One pole of a drone's 52 V battery has to feed four motors, and this part spreads the current; each aircraft needs two, mirror images, so 1,200 a year. Take the battery socket's M8 terminal as the datum. The other pole's terminal is 34 mm to one side. On the opposite side, 73 mm across and 31 mm down, an M5 terminal feeds a circuit board; its face is level with the M8 one, and the board lies 8 mm behind. Four motor leads end in M5 lugs 11 mm wide, which must come off singly. Current is about 170 A in hover and 470 A for seconds at full thrust. A cover closes the space 10 mm above the datum. The bay is dry, but a dropped tool must not bridge the poles.

Hundreds of amperes should pass screwed metal only, never solder or a board. Both terminal faces are level, so a flat L of 3 mm copper connects them, cut by laser.

The upright leg is 22 mm wide, or 66 mm²: 2.6 A/mm² in hover and 7.1 at full thrust. Over a path of about 66 mm the resistance is 17 µΩ, which makes 0.5 W in hover and under 4 W at the peak. The level leg is 24 mm wide and carries the four lugs in a row at 15 mm pitch, so each 11 mm lug comes off alone. Pressed-in M5 nuts sit behind, in the 8 mm over the board.

The edge toward the other pole stays 11 mm from the datum, which leaves 12 mm between the plates. The copper is coated with epoxy powder except at the joints. The heads of the two poles' M8 screws are only 21 mm apart, so an insulating cap goes over each. The lugs and their screws stay bare, 49 mm from the other pole's at the nearest, so a long tool could still bridge them and the battery must be out before work starts. Turned over, the same blank serves the other pole.

CAD program (OpenSCAD, mm):

```openscad
// Bus plate.
// One for each pole, side by side and 12 mm apart. It runs from the socket past the lugs of four drive leads to a terminal of the power board; every joint is screwed.
// The origin lies midway between the poles and 44 mm below their M8 terminals, with y up: this plate's M8 terminal, the datum, is at (17, 44).

$fn = 96;
eps = 0.01;

// clearance holes for M5 and M8 screws
CLEAR_5 = 5.5;
CLEAR_8 = 8.5;
CLINCH_HOLE_5 = 6.4;

// 66 square mm of copper to each pole
BUS_X = 17;
BUS_Z = 44;
BUS_T = 3;
BUS_W = 24;
BUS_ROW = 13;
RISER_W = 22;
BUS_LUGS = [30, 45, 60, 75];
BUS_TAP = 90;
BUS_R = 4;

BUS_NUTS = [for (x = BUS_LUGS) [x, BUS_ROW]];

// An outline with all its corners, inner and outer, rounded to radius r.
module rounded(r) {
    offset(r = -r) offset(r = 2 * r) offset(delta = -r) children();
}

module holes(places, d) {
    for (p = places)
        translate(p) cylinder(d = d, h = BUS_T + 2 * eps, center = true);
}

module bus_plate() {
    left = BUS_X - RISER_W / 2;
    right = BUS_X + RISER_W / 2;
    low = BUS_ROW - BUS_W / 2;
    high = BUS_ROW + BUS_W / 2;
    end = BUS_TAP + 7;
    top = BUS_Z + 9;

    difference() {
        linear_extrude(BUS_T, center = true)
            rounded(BUS_R)
                polygon([[left, low], [end, low], [end, high], [right, high], [right, top], [left, top]]);
        holes(BUS_NUTS, CLINCH_HOLE_5);
        holes([[BUS_TAP, BUS_ROW]], CLEAR_5);
        holes([[BUS_X, BUS_Z]], CLEAR_8);
    }
}

bus_plate();
```
